400 a year of a small cap for the satellite aerial on top of a training drone. It must let satellite signals through, shed rain and take sun, and the drone, just under 1 kg, may end up lying on it.

Datum: the centre of the satellite board's upper face. The board is 39 x 51 mm and 1.6 mm thick, with M2 clearance holes at (±16, ±22). Screws come up through it from below and must clamp board and cap together. On the board sits a ceramic aerial 25 mm square, 4.5 mm high with its solder. The cap stands in a walled recess, 50 x 58 mm inside, whose floor is 8.6 mm below the datum. A slot 4 mm wide in its rear wall, down to the floor, lets the rain out.

The signal must pass, so metal is out. ASA stands the sun, and a plain cap with draft moulds easily. The outside is 45.5 x 57 mm at the rim and 21 mm high, with 1 degree of draft and 1.7 mm walls. It is parted and gated at the rim, where the recess hides the mark.

Four bosses of 6.2 mm come down from the ceiling and end on the board. Their 3 mm holes take brass M2 inserts, since the screws come from below. The rim stops 0.5 mm above the recess's floor, so the bosses bear on the board before the rim touches anything, and the screws really clamp it. The ceiling is 11.2 mm above the board, which leaves 6.7 mm over the aerial. The top edge is rounded by 1.5 mm.

The part in OpenSCAD (millimetres):

```openscad
// Aerial housing, upright as fitted. z = 0 is its rim, 8.1 below the datum on the satellite board's upper face.

$fn = 96;
eps = 0.01;

PLATE_Z = 50;
PLATE_T = 3;
DECK = PLATE_Z + PLATE_T;
STANDOFF_H = 30;
GUARD_Z = DECK + STANDOFF_H;
GUARD_H = 11;
GUARD_TOP = GUARD_Z + GUARD_H;
CORNERS = [[-1, -1], [1, -1], [1, 1], [-1, 1]];  // front right, front left, rear left, rear right of the aircraft
DRAFT = 1;
PIN_DRAFT = 0.6;
ROOT_FILLET = 0.5;
COVER_T = 2.5;
COVER_TOP = GUARD_TOP + COVER_T;
HOUSING_W = 45.5;
HOUSING_L = 57;
HOUSING_H = 21;
HOUSING_R = 4;
HOUSING_WALL = 1.7;
HOUSING_TOP_FILLET = 1.5;
HOUSING_Z = COVER_TOP + 0.5;  // its rim stays clear, so that its bosses clamp the board
BOSS_M2 = 6.2;
PIN_HOLE_D = 3;
NAV_Z = COVER_TOP + 7;
NAV_HOLES = [for (c = CORNERS) [c.x * 16, c.y * 22]];
BOARD_T = 1.6;

seat = NAV_Z + BOARD_T - HOUSING_Z;
ceiling = HOUSING_H - HOUSING_WALL;

// Points of an arc about c, from angle a to angle b.
function arc(c, r, a, b, steps = 24) =
    [for (i = [0:steps]) let (t = a + (b - a) * i / steps) c + r * [cos(t), sin(t)]];

// A rounded block with draft on every side and a filleted top, continued below z = 0 by extra.
module drafted_block(w, l, r, h, fillet_r, extra = 0) {
    centre = [r - (h - fillet_r) * tan(DRAFT) - fillet_r / cos(DRAFT), h - fillet_r];
    hull()
        for (c = CORNERS)
            translate([c.x * (w / 2 - r), c.y * (l / 2 - r), 0])
                rotate_extrude()
                    polygon(concat(
                        [[0, -extra], [r + extra * tan(DRAFT), -extra]],
                        arc(centre, fillet_r, DRAFT, 90),
                        [[0, h]]
                    ));
}

// A boss that hangs from the ceiling, narrower at its seat, with a fillet at its root.
module boss() {
    r = BOSS_M2 / 2;
    centre = [r - ROOT_FILLET * tan(DRAFT) + ROOT_FILLET / cos(DRAFT), ceiling - ROOT_FILLET];
    rotate_extrude()
        polygon(concat(
            [[0, seat], [r - (ceiling - seat) * tan(DRAFT), seat]],
            arc(centre, ROOT_FILLET, 180 - DRAFT, 90),
            [[centre.x, ceiling + eps], [0, ceiling + eps]]
        ));
}

module pin_hole() {
    r = PIN_HOLE_D / 2;
    translate([0, 0, seat - eps])
        cylinder(
            h = ceiling - seat + eps,
            r1 = r + eps * tan(PIN_DRAFT),
            r2 = r - (ceiling - seat) * tan(PIN_DRAFT)
        );
}

module housing() {
    difference() {
        drafted_block(HOUSING_W, HOUSING_L, HOUSING_R, HOUSING_H, HOUSING_TOP_FILLET);
        difference() {
            drafted_block(
                HOUSING_W - 2 * HOUSING_WALL,
                HOUSING_L - 2 * HOUSING_WALL,
                HOUSING_R - HOUSING_WALL,
                ceiling,
                ROOT_FILLET,
                extra = eps
            );
            for (p = NAV_HOLES)
                translate(p) boss();
        }
        for (p = NAV_HOLES)
            translate(p) pin_hole();
    }
}

housing();
```
